This panel closes the back of a freezer's machine base. It lets out the condenser's air and is also the lid of the electrics box. Both refrigerants burn, so bay air must stay out of that box.

Positions are x from the centre plane, z from the ground. The opening to cover is 826 wide, from z 100 to 446. Everything it lies on is flush at one plane: side flanges with M4 nuts at x ±394, z 160 and 400, and the box, mouth x 90 to 340 and z 142 to 420, with a flange from x 64 and M4 nuts at x 76, z 170 and 390.

Two connectors fixed to the box stand out through the panel: a mains inlet, 31 × 51.5, at (130, 384), and an alarm socket, 22 across, at (260, 384). The box needs room air, and its buzzer must be heard.

The air intake measures 390 cm²; give the outlet more. Parts inside reach 100 °C, so keep fingers out. We build 1,500 a year.

Since every face behind it is flush, the grille is a flat 1.5 mm sheet of DC01, 826 × 346 mm, laser-cut and powder coated.

The bay's outlet is 90 upright slots of 8 × 82 mm: 90 × 6.4 cm² = 578 cm², about one and a half times the intake. A 12 mm test finger does not pass 8 mm. The slots end at x 50, 14 mm short of the box's flange, so the sheet between them stays closed and keeps bay air from the electrics.

Over the box there are 72 finer slots, 2 × 40 mm. They let in room air and let out the buzzer's sound, but stop most tools and dropped screws.

The inlet's cut-out is 40 × 60 mm and the alarm socket's hole 26 mm. Both leave at least 2 mm all round, so the lid comes off while the connectors stay wired in the box. Six 4.5 mm holes take the M4 screws.

CAD program (build123d, mm):

```python
"""Rear grille."""

from build123d import *

BOTH, CUT = (-1, 1), Mode.SUBTRACT
WIDTH = 826
HEIGHT = 1966
BODY_H = 1520
CASTOR_H = 100
PANEL = 1.5
BASE_TOP = HEIGHT - BODY_H
PANEL_SCREWS = [(s * 394, z) for s in BOTH for z in (160, 400)]
TRAY_X = (90, 340)
LID_SCREWS = [(76, 170), (76, 390)]
INLET = (130, 384)
ALARM = (260, 384)

# lets the condenser's air out; its other part is the lid of the electrics
with BuildPart() as grille:
    with BuildSketch(Plane.XZ):
        with Locations((0, (CASTOR_H + BASE_TOP) / 2)):
            RectangleRounded(WIDTH, BASE_TOP - CASTOR_H, 2)
            with Locations((-157, 0)):
                with GridLocations(14, 92, 30, 3):
                    SlotOverall(82, 8, rotation=90, mode=CUT)
        with Locations(INLET):
            RectangleRounded(40, 60, 3, mode=CUT)
        with Locations((sum(TRAY_X) / 2, 245)):  # the electrics breathe the room's air, and the buzzer is heard
            with GridLocations(8, 60, 24, 3):
                SlotOverall(40, 2, rotation=90, mode=CUT)
        with Locations(ALARM):
            Circle(13, mode=CUT)
        with Locations(*PANEL_SCREWS, *LID_SCREWS):
            Circle(2.25, mode=CUT)
    extrude(amount=PANEL)

result = grille.part
```
